Datum: the robot's vertical axis and the seats milled into the stand's top; x is sideways, y to the rear.
- Job: the fixed foot of a robot arm, which holds the still half of its first reducer.
- Stand: M20 threads at (±195, ±315) and (±228, ±276) mm. They lie in four milled seats, which are the datum for heights; each reaches from 132 to the plate's edge at 312 in x, and from 162 to 353 in y. The plate round them stands 2.75 mm higher.
- Reducer above: a 290 mm spigot, which seats on its end face at 186 mm. The shoulder above it is at 195, and the turning case, 430 mm across, begins at 196; neither may touch the base. The spigot has twelve M16 threads on a 236 mm circle, in three groups of four, 20° apart, the first group centred on the x axis. A grease way lies at radius 130, 46° from x.
- A harness up to 49 mm thick enters from the rear and rises on the axis, through a 100 mm pipe, whose 116 mm flange hangs under the reducer from 186 down to 180.
- Rear: a connector box at y = 350, on four M8 screws at x = ±120, heights 44 and 120. Its rubber cable grommet, 89 mm across, stands 5 mm forward of that face, centred on x = 0 at height 79.
- A stop yoke sits at y = 250, height 166, on two M16 screws at x = ±149 and two 16 mm dowels at ±45.
- Four lifting plates bolt to the corners, two M16 each, at x = ±280, y = ±264 and ±306.
- Loads: 26 kN m overturning, 10 kN m twist, and 150 kN sideways at the stop in an overrun.
- 1,500 a year.

Many faces at different heights round a hollow middle call for a casting. I use grey iron in sand: the loads are modest for its thick sections, and it fills a broad shell well.

The shell has 26 mm walls, 35 where they slant, and a 20 mm deck at 155 mm. A round boss rises to 194 mm and is bored 290 mm wide and 8 mm deep for the spigot. Under it, 36 mm of iron takes the twelve M16 screws from below. The harness comes in through a 180 × 104 mm rear window and up a 136 mm hole. The grommet's lip reaches up to 79 + 44.5 = 123.5 mm, and a window 100 mm high, with its top at 122, would catch it by 1.5 mm; the top is at 126, which leaves the lip 2.5 mm.

Four feet, 42 mm thick, take the M20 screws. Across the narrow way 26 kN m pulls each by 26,000 / (0.423 × 4) = 15 kN. But the arm leans any way, and askew the worst screw takes 26,000 × √((0.228 / 0.360)² + (0.276 / 0.702)²) = 19 kN, where 0.360 and 0.702 m² are the sums of x² and y² over all eight. An M20 is tightened to over 100 kN, so the feet stay shut. The stop's pad has a buttress at each end, down to the feet, so that the blow does not bend the deck. A cross-drilled way lets old grease out at the side.

CAD program (CadQuery, mm):

```python
"""Base."""

from math import cos, radians, sin, tan
import cadquery as cq


def polar(r, angle):
    return (r * cos(radians(angle)), r * sin(radians(angle)))


def arcs_of(r, count, pitch):
    """Three clusters of bolts, between a reducer's crankshafts."""
    return [polar(r, a + pitch * (k - (count - 1) / 2)) for a in (0, 120, 240) for k in range(count)]


def four(x, y, cx=0, cy=0):
    return [(cx + i * x, cy + j * y) for i, j in ((1, 1), (-1, 1), (-1, -1), (1, -1))]


def rect(x0, y0, x1, y1, r=0):
    return [(x0, y0, r), (x1, y0, r), (x1, y1, r), (x0, y1, r)]


LEAD_IN = 0.5  # chamfer on turned ends and bores
RV1_FACE, RV1_PILOT, RV1_END = 56, 145, 64
RV1_OUT_BOLTS = arcs_of(118, 4, 20)
J1_DRAIN = (130, 46)  # radius and angle of the J1 carrier's grease way
ANCHORS = four(195, 315) + four(228, 276)
FOOT_H, BASE_DECK, BASE_WALL, BASE_BACK = 42, 155, 20, 350
J1_FACE = 250  # height at which the turning part of the arm lies on the reducer
BASE_TOP, BASE_SEAT, BASE_UNDER, BASE_HOLE_R = J1_FACE - RV1_FACE, J1_FACE - RV1_END, 150, 68
BASE_QUARTER = [(300, 175, 30), (160, 250, 45), (160, 345, 26)]
BASE_FOOT, FOOT_PAD = rect(140, 170, 305, 345, 20), rect(176, 251, 298, 338, 14)
BASE_WINDOW = rect(-90, 22, 90, 126, 20)  # its top clears the lip of the connector box's grommet, which reaches 123.5
FORK_Y = 285
FORK_BOLTS = [(280, -21), (280, 21)]
J1_STOP_R = 250
J1_STOP_Z = 166
YOKE_EAR = 122
YOKE_HALF = 165
YOKE_BOLTS, YOKE_DOWELS, YOKE_PAD = [(-149, 0), (149, 0)], [(-45, 0), (45, 0)], rect(-YOKE_HALF - 1, -22, YOKE_HALF + 1, 22, 8)
DRAIN_R, DRAIN_Z = 222, 176


def outline(plane, points):
    """Draws a closed outline of corners (x, y, radius) on a workplane."""
    drawn = plane
    for n, here in enumerate(points):
        before, after = points[n - 1], points[(n + 1) % len(points)]
        at, r = cq.Vector(*here[:2]), here[2] if len(here) > 2 else 0
        a, b = (cq.Vector(*before[:2]) - at).normalized(), (cq.Vector(*after[:2]) - at).normalized()
        half = a.getAngle(b) / 2
        start = at + a * (r / tan(half)) if r else at
        drawn = drawn.lineTo(start.x, start.y) if n else drawn.moveTo(start.x, start.y)
        if r:
            drawn = drawn.threePointArc(at + (a + b).normalized() * (r / sin(half) - r), at + b * (r / tan(half)))
    return drawn.close()


def level(z, y=0):
    return cq.Workplane("XY", origin=(0, y, z))


def upright(y):
    return cq.Workplane("XZ", origin=(0, y, 0))


def turned(profile):
    """Revolves a profile of (radius, z, corner radius) about z."""
    return outline(cq.Workplane("XZ"), profile).revolve(360, (0, 0, 0), (0, 1, 0))


def drill(plane, spots, d, depth, core=0, deep=0):
    """Tools for a row of holes, with a narrower core drilled on to a point if it goes deeper."""
    r, c = d / 2, core / 2
    floor = [(r, -depth), (c, -depth), (c, -deep), (0, -deep - 0.6 * c)] if deep else [(r, -depth - 0.5), (0, -depth - 0.5)]
    tool = turned([(0, 0.5), (r, 0.5), *floor]).val()
    return plane.pushPoints(spots).eachpoint(lambda loc: tool.moved(loc), True)


def base_outline(inset):
    quarter = [(x - inset, y - inset, r) for x, y, r in BASE_QUARTER]
    half = quarter + [(-x, y, r) for x, y, r in quarter[::-1]]
    return half + [(-x, -y, r) for x, y, r in half]


base = outline(level(8), base_outline(0)).extrude(BASE_DECK - 8, taper=1.5).faces(">Z").edges().fillet(12)
base = base.union(turned([(0, BASE_DECK - 20), (250, BASE_DECK - 20), (246, BASE_DECK + 3, 6), (216, BASE_DECK + 14, 18), (213, BASE_TOP), (0, BASE_TOP)]))

foot = outline(level(0), BASE_FOOT).extrude(FOOT_H - 2, taper=7)
foot = foot.union(outline(level(FOOT_H - 2), FOOT_PAD).extrude(2))
base = base.union(foot.mirror("YZ", union=True).mirror("XZ", union=True))

# face for the connector box
base = base.union(outline(upright(BASE_BACK - 35), rect(-142, 12, 142, 140, 12)).extrude(-35))

base = base.union(outline(level(J1_STOP_Z, J1_STOP_R), YOKE_PAD).extrude(BASE_DECK - J1_STOP_Z - 14))
# buttresses, from the pad down to the feet
buttress = outline(level(J1_STOP_Z - 5, J1_STOP_R), rect(YOKE_EAR, -22, YOKE_HALF + 1, 22, 8)).extrude(FOOT_H - 6 - J1_STOP_Z + 5)
base = base.union(buttress).union(buttress.mirror("YZ"))

# J1 outlet
across, along = polar(1, J1_DRAIN[1])
outlet = cq.Plane(origin=(DRAIN_R * across, DRAIN_R * along, DRAIN_Z), xDir=(-along, across, 0), normal=(across, along, 0))
base = base.union(cq.Workplane(outlet).circle(11).extrude(-20))

# locating notch
base = base.cut(outline(upright(-360), rect(-22, -10, 22, 80, 5)).extrude(-28))

# hollow underside
base = base.cut(
    outline(level(-2), base_outline(BASE_WALL + 6)).extrude(BASE_DECK - BASE_WALL + 2, taper=1.5).faces(">Z").edges().fillet(12)
)
base = base.cut(turned([(0, 100), (185, 100), (172, BASE_UNDER + 4, 10), (146, BASE_UNDER + 4), (142, BASE_UNDER), (0, BASE_UNDER)]))
base = base.cut(level(100).circle(BASE_HOLE_R).extrude(BASE_TOP - 100))
base = base.cut(outline(upright(280), BASE_WINDOW).extrude(280 - BASE_BACK))

# machined bore with its lead-in
base = base.cut(turned([(0, BASE_TOP), (RV1_PILOT + LEAD_IN, BASE_TOP), (RV1_PILOT, BASE_TOP - LEAD_IN), (RV1_PILOT, BASE_SEAT), (0, BASE_SEAT)]))

BASE_HOLES = {
    "anchors": drill(level(FOOT_H), ANCHORS, 24, FOOT_H),
    "forks": drill(level(FOOT_H), [p for x, y in FORK_BOLTS for p in four(x, FORK_Y + y)], 16, FOOT_H),
    "locating": drill(level(FOOT_H), [(190, 268), (-190, -268)], 9, FOOT_H),
    "deck": drill(level(BASE_DECK), four(245, 125), 9, BASE_WALL),
    "carrier": drill(level(BASE_SEAT), RV1_OUT_BOLTS, 17.5, BASE_SEAT - BASE_UNDER),
    "stop": drill(level(J1_STOP_Z, J1_STOP_R), YOKE_BOLTS, 16, 42, 14, 48),
    "stop dowels": drill(level(J1_STOP_Z, J1_STOP_R), YOKE_DOWELS, 16, 21),
    "J1 outlet": drill(cq.Workplane(outlet), [(0, 0)], 10, 10, 8.5, DRAIN_R - J1_DRAIN[0] + 4),
    "J1 drain": drill(level(BASE_SEAT), [polar(*J1_DRAIN)], 6.6, BASE_SEAT - DRAIN_Z - 2),
    "box": drill(cq.Workplane("ZX", origin=(0, BASE_BACK, 0)), four(38, 120, 82, 0), 8, 15, 6.8, 18.75),
}
for holes in BASE_HOLES.values():
    base = base.cut(holes)

result = base
```
